The two levers of a small spring clamp turn on this pin, which must stay in place through years of squeezing, washing and sterilising at up to 180 °C.

What it meets:
- Four ears of 1.5 mm sheet, two at each end, with 4.1 mm holes in line. The ears of a pair have their centres 2.35 mm apart.
- A loose sleeve of 4.4 mm bore between the pairs.
- A washer outside each pair, 0.8 mm thick with a 4.3 mm bore. The washers lie tilted on the slanting ears; within a 7 mm circle about the axis, their outer faces reach 44.6 mm apart.

The levers pull on it in opposite directions with up to 150 N each. It goes in from one side after the spring has been loaded, and the levers must turn freely on it. 2,000 are needed a year.

It needs a stop at each end, one of them fitted after insertion. A head formed on the wire makes the first, and a spring clip in a groove the second. Cold heading 4 mm stainless 304 wire wastes far less metal than turning down 7 mm bar; only the groove is cut on a lathe.

The domed head is 7 mm across and 2.4 mm high, so it covers the washer's 4.3 mm bore. The groove starts 45.3 mm from it, which leaves 0.7 mm of end play for the scatter of folded ears. It is 0.65 mm wide with a 3.2 mm floor, for a 0.6 mm thick DIN 6799 clip. Another 2 mm of pin backs the clip, and a 0.4 mm chamfer finds the holes.

Strength is ample: if one pair of ears took the whole 150 N, bending would be 150 × 2.35 / 6.3 = 56 MPa.

The model, in FreeCAD:

```python
"""Pin."""

import math

import FreeCAD as App
import Part
from FreeCAD import Vector

PIN_D, HEAD_D, HEAD_H, HEAD_RIM = 4, 7, 2.4, 0.5
GRIP, PIN_END, PIN_CHAMFER = 45.3, 2, 0.4  # from head to groove, with 0.7 of end play, and beyond the groove
CLIP_BORE = 3.2
CLIP_T = 0.6
GROOVE_END = GRIP + CLIP_T + 0.05
PIN_L = GROOVE_END + PIN_END

# half section, with the groove and the end chamfer
points = [
    (0, HEAD_H),
    (0, -PIN_L),
    (PIN_D / 2 - PIN_CHAMFER, -PIN_L),
    (PIN_D / 2, -PIN_L + PIN_CHAMFER),
    (PIN_D / 2, -GROOVE_END),
    (CLIP_BORE / 2, -GROOVE_END),
    (CLIP_BORE / 2, -GRIP),
    (PIN_D / 2, -GRIP),
    (PIN_D / 2, 0),
    (HEAD_D / 2, 0),
    (HEAD_D / 2, HEAD_RIM),
]
outline = Part.makePolygon([Vector(x, 0, z) for x, z in points])

# domed head, level at the axis
dome_h = HEAD_H - HEAD_RIM
dome_r = ((HEAD_D / 2) ** 2 + dome_h ** 2) / (2 * dome_h)
half_angle = math.asin(HEAD_D / 2 / dome_r) / 2
dome_mid = Vector(dome_r * math.sin(half_angle), 0, HEAD_H - dome_r * (1 - math.cos(half_angle)))
dome = Part.Arc(Vector(HEAD_D / 2, 0, HEAD_RIM), dome_mid, Vector(0, 0, HEAD_H)).toShape()

profile = Part.Face(Part.Wire(outline.Edges + [dome]))
pin = profile.revolve(Vector(0, 0, 0), Vector(0, 0, 1), 360)

result = pin
Part.show(result)
```
